Job: press a rubber seal onto a motor's encoder cover and, in the same move, close it round the cable. The cover's pad is z = 0, z upward, the cable's axis x = y = 0.
- Cable 6 mm, leaving straight up. When it is pulled, a ferrule on it presses the seal up against this part.
- Seal plate: 12.2 x 21 mm, 2.25 mm thick when free, to be pressed to 1.8 mm and no further. It has 4 mm holes at y = ±7.5.
- On the plate stands a rubber cone round the cable, 10.3 mm across at z 1.8 and 8.7 mm at z 4; it should lose 0.35 mm of radius.
- The pad has M2 threads below the seal's holes, 3.7 mm deep.
- Nothing higher than 13 mm above the pad.
- Splashed with water and oil; 50,000 are needed each year.

The squeeze should not depend on how hard someone turns a screwdriver. So two 4 mm feet pass through the seal's holes and stand on the pad; they are 1.8 mm long and stop the clamp exactly there. The M2 screws run down through the feet, which puts their force straight into the pad.

The underside has a conical seat, 9.6 mm narrowing to 8 mm over 2.2 mm. It is 0.35 mm smaller in radius than the rubber cone and pushes it onto the cable. Above it, 1.6 mm of roof with a 6.8 mm hole keeps the rubber in.

I mould it in PA6-GF30, stiff enough for a body 3.8 mm high. At 11.8 mm wide, only 1.1 mm is left on each side of the seat, so it is fed from one end and no weld line crosses those sides. The walls taper by 4°. Screw heads sit 0.6 mm deep, which leaves 3 mm of an 8 mm screw in the pad. The clamp is 21 mm long, as long as the seal, so their 4.3 mm sinks leave a lip of about 0.6 mm at each end. At 20.2 mm the lip would be only 0.2 mm, too thin to fill reliably with this plastic.

The model, in build123d:

```python
"""Cable clamp."""

from build123d import *

M2 = 2
M2_5 = 2.5
CLEARANCE = {M2: 2.3, M2_5: 2.8}
CLAMP_SCREW_Y = 7.5
SEAL_T = 1.8
CLAMP_L, CLAMP_W, CLAMP_H, CLAMP_DRAFT, CLAMP_CORNER_R = 11.8, 21, 3.8, 4, 0.9  # 21 leaves a lip of 0.6 beyond each head's sink
CLAMP_HOLE_D, HEAD_SINK_D, HEAD_SINK = 6.8, 4.3, 0.6
CONE_D = 9.6
CONE_TOP_D = 8
CONE_H = 2.2
FOOT_D = 4  # the feet that limit the squeeze


def outline(corners, plane=Plane.XY):
    """A polygon of corners (x, y) or (x, y, radius)."""
    with BuildSketch(plane) as sketch:
        Polygon(*[c[:2] for c in corners], align=None)
        for x, y, *radius in corners:
            if radius and radius[0]:
                fillet(sketch.vertices().sort_by_distance((x, y, 0))[0], radius[0])
    return sketch.sketch


def half_section(profile):
    """A profile of (radius, z), ready to revolve about z."""
    return outline(profile, Plane.XZ)


def closed(profile):
    """An open profile of (radius, z), led back along the axis."""
    return [(0, profile[0][1]), *profile, (0, profile[-1][1])]


CLAMP_SCREWS = [(0, -CLAMP_SCREW_Y), (0, CLAMP_SCREW_Y)]
CLAMP_TOP = SEAL_T + CLAMP_H
CLAMP_SEAT = [(CONE_D / 2, SEAL_T), (CONE_TOP_D / 2, SEAL_T + CONE_H), (CLAMP_HOLE_D / 2, SEAL_T + CONE_H), (CLAMP_HOLE_D / 2, CLAMP_TOP)]

with BuildPart() as clamp:
    with BuildSketch(Plane.XY.offset(SEAL_T)):
        RectangleRounded(CLAMP_L, CLAMP_W, CLAMP_CORNER_R)
    extrude(amount=CLAMP_H, taper=CLAMP_DRAFT)
    fillet(clamp.edges().group_by(Axis.Z)[-1], 0.3)
    with BuildSketch():
        with Locations(*CLAMP_SCREWS):
            Circle(FOOT_D / 2)
    extrude(amount=SEAL_T)
    revolve(half_section(closed(CLAMP_SEAT)), Axis.Z, mode=Mode.SUBTRACT)
    for x, y in CLAMP_SCREWS:
        with Locations((x, y, CLAMP_TOP)):
            CounterBoreHole(CLEARANCE[M2] / 2, HEAD_SINK_D / 2, HEAD_SINK)

result = clamp.part
```
